Inside the grip of a car-charging connector, a hard tube has to carry the cable's clamp while a PC-ABS skin is moulded around it. Measure from its tail end. The grip's surface is 45.6 mm across there and 39.7 mm at the upper end, 74 mm away; on the fingers' side it stands 4 mm further out 20 mm from the tail, and about 6 mm at the upper end. The skin needs at least 1.5 mm. A nut with a 39 x 1.5 mm thread, 11 mm long, enters the tail, and its 37 mm nose reaches 21.5 mm in. It presses a split clamp with about 500 N against a stop 30 mm in. The clamp's disc is 35.2 mm across and 4 mm thick, with two opposite slots 4.1 mm wide, and mustn't turn. Five 6 mm² cores and a pilot wire pass through. The skin's mould core closes on the upper end. Yearly need: 20,000.

The tube must stay stiff while hot plastic is pressed around it, and then hold a thread. Flame-retardant polycarbonate, injection moulded, does both and bonds well with a PC-based skin.

The outside tapers with the grip and leaves 1.7 mm for the skin. Two ring grooves, 0.6 mm deep, stop the skin from sliding off. Where the fingers' side bulges, the tube swells by 1.8 mm too, so the skin there stays at 4 to 6 mm.

The bore widens toward the tail, so that its core can draw out that way, in a sleeve that unscrews from the thread. As drawn, they would jam: just inside the thread the bore is 38.4 mm across, but the thread's crests leave only 37.4 mm. Before the mould is made, the bore there must come down to 37.3 mm, and the nut's nose to 36.6 mm so that it still enters. At the thread's inner end only about 1.1 mm of wall is left, and the skin backs it up.

Six ribs stand in the bore. Four end 30 mm from the tail and stop the clamp's disc; two reach 4 mm further, into its slots, and keep it from turning. The upper mouth narrows to 29 mm, which gives the skin's core a broad ring to close on.

The model, in CadQuery:

```python
"""Grip liner. z runs down the grip from its elbow: the tube's upper end is at z = 6, its tail end at z = 80. +y is the fingers' side."""

import math
import cadquery as cq

HANDLE_L = 80
HANDLE_R, TAIL_R, TAIL_THREAD, TAIL_THREAD_L = 19.6, 22.8, 39, 12  # the thread
LINER_TOP, LINER_MOUTH, LINER_WALL, LINER_SWELL, SKIN = 6, 14.5, 2, 1.8, 1.7
CLAMP_AT = 50
CLAMP_R = 17.6
CLAMP_T = 4
CONE_AT = 58.5
STOP_R = 16
STOP_W = 2.5


def turned(*points):
    """A profile of (r, z) points, revolved about z."""
    return cq.Workplane("XZ").polyline(points).close().revolve(360, (0, 0, 0), (0, 1, 0))


def grip_r(s):
    """Half width of the grip, s from the elbow."""
    return HANDLE_R + (TAIL_R - HANDLE_R) * s / HANDLE_L


def liner_body():
    """Two grooves, and a swell under throat and belly, key the handle to it and keep its wall even."""
    keys = [(grip_r(s) - SKIN - depth, s + along) for s in (20, 36) for depth, along in ((0, -3), (0.6, -2), (0.6, 2), (0, 3))]
    body = turned((0, LINER_TOP), (grip_r(LINER_TOP) - SKIN, LINER_TOP), *keys, (TAIL_R - SKIN, HANDLE_L), (0, HANDLE_L)).rotate((0, 0, 0), (0, 0, 1), -90)
    for rings in (((LINER_TOP, 0), (LINER_TOP + 1, 0), (LINER_TOP + 8, 3)), ((42, 3), (56, 0), (66, 0), (78, 3))):
        swell = turned((0, rings[0][0]), *[(grip_r(s) - SKIN - 1 - sunk, s) for s, sunk in rings], (0, rings[-1][0]))
        body = body.union(swell.rotate((0, 0, 0), (0, 0, 1), -90).translate((0, LINER_SWELL + 1, 0)))
    return body


def tail_room():
    start, bore = HANDLE_L - TAIL_THREAD_L, SKIN + LINER_WALL
    room = turned((0, LINER_TOP), (LINER_MOUTH, LINER_TOP), (LINER_MOUTH + 0.1, LINER_TOP + 1), (grip_r(LINER_TOP) - bore, LINER_TOP + 2), (grip_r(CLAMP_AT) - bore, CLAMP_AT - 1),
                  (CLAMP_R + 0.9, CONE_AT - 1), (TAIL_THREAD / 2 - 0.3, start), (TAIL_THREAD / 2, start), (TAIL_THREAD / 2, HANDLE_L), (0, HANDLE_L)).rotate((0, 0, 0), (0, 0, 1), 90)
    for k in range(6):  # four ribs stop the cable clamp, two longer ones key it
        top = CLAMP_AT if k % 3 else CLAMP_AT + CLAMP_T
        spread = 2 * top * math.tan(math.radians(0.6))  # the ribs widen towards the elbow
        rib = cq.Workplane("XY").center(STOP_R + 3, 0).rect(6 + spread, STOP_W + spread).extrude(top, taper=0.6)
        room = room.cut(rib.rotate((0, 0, 0), (0, 0, 1), 60 * k))
    return room


result = liner_body().cut(tail_room())
```
